The box frames of a display machine need horizontal members that close the gap between their uprights.

- Each spans 340 mm between flat faces: between two 40 mm posts, or between a post and a 20 mm upright.
- Angle plates join it to its neighbours with M5 screws, 15 or 30 mm from its ends, on the faces that look into the box.
- Cover panels and a floor plate lie on its outer faces. Their M4 and M5 screws sit on the faces' centre lines, at places that differ from bar to bar.
- Worst load: 200 N across the middle, when the machine rocks on two wheels.
- Every face that takes a panel is 20 mm wide.
- 160 a year, all alike if possible.

Screws at different places on every bar would mean many drilled variants. A slotted profile avoids that: nuts slide to wherever a screw lands, on any of the four faces. I take the 20 mm profile with 6 mm slots in 6063-T6, already anodised, and saw it to 340 mm. There is no other operation, so one piece serves all eight places.

The section has about 7,200 mm⁴ after its slots and core are taken out. With 200 N at mid-span the moment is 200 × 340 / 4 = 17,000 N mm, and the stress 17,000 / 720 = 24 MPa. That is far below what the alloy bears.

The ends stay plain and square, because the angle plates hold the joint and the bar only butts against its neighbour.

The model, in CadQuery:

```python
"""Rear bar."""

import cadquery as cq

BAR, BAR_R, BAR_CORE = 20, 1.5, 4.2  # profile 20, slot 6
BAR_SLOT = [(3.1, 0), (3.1, 1.6), (5.5, 1.6), (5.5, 3.3), (2.8, 6)]  # half a slot: across, deep
POST = 40
WIDTH = 420
REAR_BAR_L = WIDTH - 2 * POST


def slot_outline(half):
    """A T-slot that opens toward +x, its mouth at the origin."""
    return [(-deep, across) for across, deep in half] + [(-deep, -across) for across, deep in reversed(half)]


length = REAR_BAR_L

bar = (
    cq.Workplane("XY")
    .box(BAR, BAR, length)
    .edges("|Z")
    .fillet(BAR_R)
    .faces(">Z")
    .workplane(origin=(0, 0, 0))
    .hole(BAR_CORE)
)

slot = (
    cq.Workplane("XY")
    .polyline(slot_outline(BAR_SLOT))
    .close()
    .extrude(length / 2, both=True)
    .translate((BAR / 2, 0, 0))
)
for i in range(4):
    bar = bar.cut(slot.rotate((0, 0, 0), (0, 0, 1), 90 * i))

result = bar
```
